- Closes the top of a grinder's column against coolant spray and grit, at the front and from above.
- Datum: the column's upper front edge, at mid-width. Its top and front are flat.
- The front has an opening 320 mm wide for the wheelhead, which begins 23 mm below the edge.
- The top has a hole of 72 mm, centred 95 mm behind the edge, and two 5 mm holes 90 mm to each side and 48 mm behind it. All three are to be covered.
- Threads for lifting eyes, 90 mm to each side and 215 mm behind the edge, stay free.
- Two M5 threads in the top, 140 mm to each side and 35 mm behind the edge, take the screws that hold the part.
- Cover strips 2 mm thick lie on the front, from 143 to 181 mm each side of the middle. They end 93 mm below the edge.
- At its highest the wheelhead in front of the column reaches 117 mm below the edge.
- No load. 200 machines a year, one each.

One sheet with one bend covers both the top holes and the upper end of the front opening. It is 2 mm DC01, laser cut, folded and powder coated, so it needs no tool.

The upper leg reaches 145 mm back. That is 14 mm past the 72 mm hole, and well short of the lifting eyes. The front leg hangs to 93 mm below the column's edge, where the strips begin. It hides the top 70 mm of the opening and stays 24 mm above the wheelhead.

The brow is 362 mm wide, in line with the outer edges of the strips, and laps the opening by 21 mm at each side. Its front leg stands 2 mm off the column, level with the strips' outer face, so water that runs down it drips off in front of them.

Two M5 button screws hold it from above, 140 mm to each side. The front has no holes.

CAD program (CadQuery, mm):

```python
"""Column brow.

The origin is at the column's underside, at mid-width of its front; y runs back and z up.
The datum, the column's upper front edge, lies at z = COLUMN_H.
"""

import cadquery as cq

CLEARANCE = {3: 3.4, 4: 4.5, 5: 5.5, 6: 6.6, 8: 9, 10: 11, 12: 13.5, 16: 17.5, 20: 22}  # ISO 273 medium

SHEET = 2
COLUMN_H = 1113
STRIP_X, STRIP_Z = (143, 181), (15, 1020)

top = COLUMN_H + SHEET
brow = (
    cq.Workplane("YZ")
    .polyline([
        (145, top),
        (-2 * SHEET, top),
        (-2 * SHEET, STRIP_Z[1]),
        (-SHEET, STRIP_Z[1]),
        (-SHEET, COLUMN_H),
        (145, COLUMN_H),
    ])
    .close()
    .extrude(STRIP_X[1], both=True)
)
brow = brow.edges(cq.selectors.NearestToPointSelector((0, -2 * SHEET, top))).fillet(2 * SHEET)
brow = brow.edges(cq.selectors.NearestToPointSelector((0, -SHEET, COLUMN_H))).fillet(SHEET)
brow = (
    brow.faces(">Z")
    .workplane(origin=(0, 0, top))
    .pushPoints([(-140, 35), (140, 35)])
    .hole(CLEARANCE[5], SHEET)
)

result = brow
```
